We need the middle body of a servo motor, 6,000 a year. It holds the stator and joins two end castings. Datum: shaft axis, z = 0 at the rear joint.

- Stator: 74.1 mm steel stack. Its front end ring, 73.8 mm across, must stop at z = 48.5. A 3 mm key at 195° reaches radius 38.45.
- Castings: rear spigot 74 mm, front spigot 72 mm, each 2 long. The front joint is at z = 51.
- Four M3 tie screws run through at (±22, ±36).
- M6 screws with 10 mm heads sit in front at (±35.4, ±35.4); a driver must reach them from behind.
- On +y a gasket 27.3 mm wide lies at y = 39.7, from z = 0 to 11.
- In the rear face: an M3 earth screw at (34.6, 20.8), and a 2 mm spring pin, driven 4 deep, at (17, -36.7).

Peak torque is 7.2 N m, with the frame at 100 °C and the stack at 110 °C. Stay within 88 mm square.

The section is the same from end to end, so I extrude it in 6063-T6 with the four 3.6 mm tie holes already in it. Then it is sawn, bored, faced and painted outside. The keyway is broached after boring: its floor, at radius 38.5, clears the key by only 0.05 mm, which an extrusion can't hold.

The bore is 74 mm, 0.1 under the stack, and the frame is shrunk on hot. At working temperature aluminium outgrows steel by 74 × (23.5 × 80 - 12 × 90) × 10⁻⁶ = 0.06 mm, which leaves little grip. The key therefore has to be able to take the torque alone: 7,200/37 = 195 N. At z = 48.5 the bore steps down to 72, which makes the stator's stop and the front spigot's seat.

An 80 mm outline leaves 3 mm of wall at the flats, 2.7 where the gasket's bed is milled and 2.4 at the keyway's corner. Notches of 14 mm at the corners clear the M6 heads and the driver. A sharp notch corner would lie 36.8 mm from the axis and break into the 37 mm radius of the bore; a 6.5 mm radius there leaves 2.5 mm.

The part in OpenSCAD (millimetres):

```openscad
/* Stator frame. */

$fn = 96;
eps = 0.01;

FRAME_W = 80;
FLAT_W = 52;
NOTCH_R = 6.5;
EDGE_R = 2.5;
FLANGE_T = 8;
STEP_L = 9;
FRAME_L = 51;
TIE_X = 22;
TIE_Y = 36;
TIE_HOLE = 3.6;
Z_FRAME = -FLANGE_T - STEP_L;
Z_HOUSING = Z_FRAME - FRAME_L;
TIES = [for (y = [TIE_Y, -TIE_Y], x = [-TIE_X, TIE_X]) [x, y]];
FRONT_SPIGOT_D = 72;
EARTH_R = 40.4;
EARTH_ANGLE = 31;
LEAD_IN = 0.4;
SHORT_TAP = 7.5;
M3 = [3, 0.5, 1.95];
DOWEL_D = 2;
DOWEL_IN = 4;
DOWEL_SEAT = DOWEL_IN + 1;
FRAME_DOWEL = [17, -36.7];
Z_STACK_FRONT = -21;
STATOR_D = 74;
STATOR_KEY_ANGLE = 195;
FRAME_KEYWAY = [3.2, 1.5];
RING_T = 1.5;
OUTLET_W = 27.5;
OUTLET_L = 19.5;
Z_OUTLET = -57;
// the gasket's bed is milled in frame and rear casting, at one height over their seats
BED_Y = 39.7;
BED_MARGIN = 0.25;
BED_R = 3;

function polar(radius, angle) = [radius * cos(angle), radius * sin(angle)];

// A blind tapped hole, from its mouth at z = 0 up to the drill's point.
module tapped_hole(depth, thread = M3, sink = 0.3) {
    r = thread[0] / 2;
    core = (thread[0] - thread[1]) / 2;
    end = depth + thread[2];
    rotate_extrude()
        polygon([
            [0, -eps], [r + 0.3, -eps], [r + 0.3, 0], [r, sink], [r, depth],
            [core, depth], [core, end - core * tan(20)], [0, end]
        ]);
}

// A blind hole that ends in the drill's point.
module dowel_hole(d, depth) {
    rotate_extrude()
        polygon([[0, -eps], [d / 2, -eps], [d / 2, depth], [0, depth + 0.3 * d]]);
}

// The frame's share of the flat under the gasket; the rest lies on the rear casting, beyond z = 0.
module gasket_bed() {
    translate([0, BED_Y, Z_OUTLET - OUTLET_L / 2 - Z_HOUSING])
        rotate([-90, 0, 0])
            linear_extrude(1)
                offset(r = BED_R)
                    square([OUTLET_W + 2 * (BED_MARGIN - BED_R),
                            OUTLET_L + 2 * (BED_MARGIN - BED_R)], center = true);
}

module body_outline() {
    offset(r = EDGE_R) offset(delta = -EDGE_R)
        offset(r = -NOTCH_R) offset(delta = NOTCH_R) {
            square([FRAME_W, FLAT_W], center = true);
            square([FLAT_W, FRAME_W], center = true);
        }
}

EARTH_AT = polar(EARTH_R, EARTH_ANGLE);
Z_STATOR_STOP = Z_STACK_FRONT + RING_T - Z_HOUSING;
FRAME_BORE = [
    [STATOR_D / 2 + LEAD_IN, 0],
    [STATOR_D / 2, LEAD_IN],
    [STATOR_D / 2, Z_STATOR_STOP],
    [FRONT_SPIGOT_D / 2, Z_STATOR_STOP],
    [FRONT_SPIGOT_D / 2, FRAME_L - LEAD_IN],
    [FRONT_SPIGOT_D / 2 + LEAD_IN, FRAME_L]
];

module bore() {
    rotate_extrude($fn = 288)
        polygon(concat(
            [[0, -eps], [STATOR_D / 2 + LEAD_IN, -eps]],
            FRAME_BORE,
            [[FRONT_SPIGOT_D / 2 + LEAD_IN, FRAME_L + eps], [0, FRAME_L + eps]]
        ));
}

module keyway() {
    rotate([0, 0, STATOR_KEY_ANGLE])
        translate([0, -FRAME_KEYWAY[0] / 2, -eps])
            cube([STATOR_D / 2 + FRAME_KEYWAY[1], FRAME_KEYWAY[0], FRAME_L + 2 * eps]);
}

module frame() {
    difference() {
        linear_extrude(FRAME_L) body_outline();
        keyway();
        bore();
        for (p = TIES)
            translate([p[0], p[1], -eps])
                cylinder(d = TIE_HOLE, h = FRAME_L + 2 * eps);
        translate([EARTH_AT[0], EARTH_AT[1], 0]) tapped_hole(SHORT_TAP);
        translate([FRAME_DOWEL[0], FRAME_DOWEL[1], 0]) dowel_hole(DOWEL_D, DOWEL_SEAT);
        gasket_bed();
    }
}

frame();
```
